- Keeps hands and chips away from the upper side of a pipe cutting saw.
- Datum: the spindle's axis, and the inboard face of the bracket that carries the part; outboard positive.
- Saw: 155 mm in diameter, from 20 to 24 mm outboard.
- Bracket: mild steel, 0 to 3 mm outboard, with an arc-shaped edge of 84.5 mm radius, 22 degrees each side of the top.
- A drive chain passes 2 mm inboard of the bracket.
- A brass arrow plate lies on the outside, on two 3 mm rivets 14 mm outboard: 23 degrees from the top toward the motor and 17 degrees the other way.
- The lower side stays open to the pipe.
- Outdoor use, knocks in transport. 200 a year.

A curved strip covers the rim of the saw's upper half and leaves the lower side free, as the pipe needs. Its two sides are not closed yet: that takes a longer bracket and a side wall. I cut a flat blank by laser with its two 3.2 mm rivet holes and three ears, roll it, then bend the ears outward. Mild steel S235, 1.5 mm thick, rolls easily and can be welded to the bracket.

The inside radius is 84.5 mm, the bracket's own edge, so the weld has no gap to fill. It leaves 7 mm round the saw's tips.

The strip is 32 mm wide. It starts level with the bracket's inboard face, which keeps it 2 mm off the chain, and reaches 8 mm past the saw's outer side. It covers 180 degrees, 90 each side of the top. A strip of 84 degrees, 49 toward the motor and 35 the other way, would be shorter, but would leave 41 and 55 degrees of the saw's upper half bare, where a hand can reach the running teeth. The blank is about 268 mm long.

The bracket covers only 44 degrees, which leaves the inboard side open beyond it, and the strip's ends free over 68 degrees each. I ask its designer to carry the bracket and its 84.5 mm edge to 90 degrees each side of the top, and weld the strip to it along that whole arc.

The outboard side needs a wall that comes off for a change of saw, so it is a piece of its own, which I ask of the bracket's designer too. It is flat mild steel, 1.5 mm thick: half a ring from 30 mm radius, which clears the saw's 49 mm collar, to 86 mm, with three lobes to 98 mm over the strip's ears. Each lobe has a 4.5 mm hole at 92 mm radius. Three M4 x 8 screws with lock washers hold the wall, in M4 nuts welded to the inboard side of the ears. The ears stand outside the strip, at the top and 75 degrees each side of it, so the saw comes out past them.

All three pieces end at the spindle's height, so the lower half stays open to the pipe. The strip alone does not keep hands off the saw's sides: the saw must not run without the longer bracket and the side wall.

The model, in FreeCAD, draws the strip with its ears:

```python
"""Guard. Z runs outboard along the spindle's axis, with the bracket's inboard face at 154; the top is at -Y, the motor toward +X."""

import math
import FreeCAD as App
import Part
from FreeCAD import Vector

QUILL_END = 154
GUARD_R, GUARD_T, GUARD_Y, GUARD_ARC = 86, 1.5, (QUILL_END, 186), (0, 180)  # the saw's whole upper half
ARROW_Y = 168
ARROW_RIVETS = (67, 107)
GUARD_RIVET_HOLE = 3.2
EARS = (15, 90, 165)  # the side wall is screwed to them, and comes off for a change of saw
EAR_R, EAR_SPREAD, EAR_SCREW_R, EAR_HOLE = 98, 4, 92, 4.5  # spread: degrees each side of an ear's middle


def polar(r, angle, z=0):
    return Vector(r * math.cos(math.radians(angle)), r * math.sin(math.radians(angle)), z)


def sector(inner, outer, start, end, z):
    middle = (start + end) / 2
    return Part.Face(Part.Wire([
        Part.Arc(*[polar(outer, a, z) for a in (start, middle, end)]).toShape(),
        Part.LineSegment(polar(outer, end, z), polar(inner, end, z)).toShape(),
        Part.Arc(*[polar(inner, a, z) for a in (end, middle, start)]).toShape(),
        Part.LineSegment(polar(inner, start, z), polar(outer, start, z)).toShape(),
    ]))


def rivet_holes():
    return [Part.makeCylinder(GUARD_RIVET_HOLE / 2, 10, polar(GUARD_R - 5, -a, ARROW_Y), polar(1, -a)) for a in ARROW_RIVETS]


guard = sector(GUARD_R - GUARD_T, GUARD_R, -GUARD_ARC[1], -GUARD_ARC[0], GUARD_Y[0]).extrude(Vector(0, 0, GUARD_Y[1] - GUARD_Y[0]))
for hole in rivet_holes():
    guard = guard.cut(hole)
for a in EARS:
    ear = sector(GUARD_R - 1, EAR_R, -a - EAR_SPREAD, -a + EAR_SPREAD, GUARD_Y[1] - GUARD_T).extrude(Vector(0, 0, GUARD_T))
    guard = guard.fuse(ear).removeSplitter()
    guard = guard.cut(Part.makeCylinder(EAR_HOLE / 2, 10, polar(EAR_SCREW_R, -a, GUARD_Y[1] - 5)))

result = guard
Part.show(result)
```
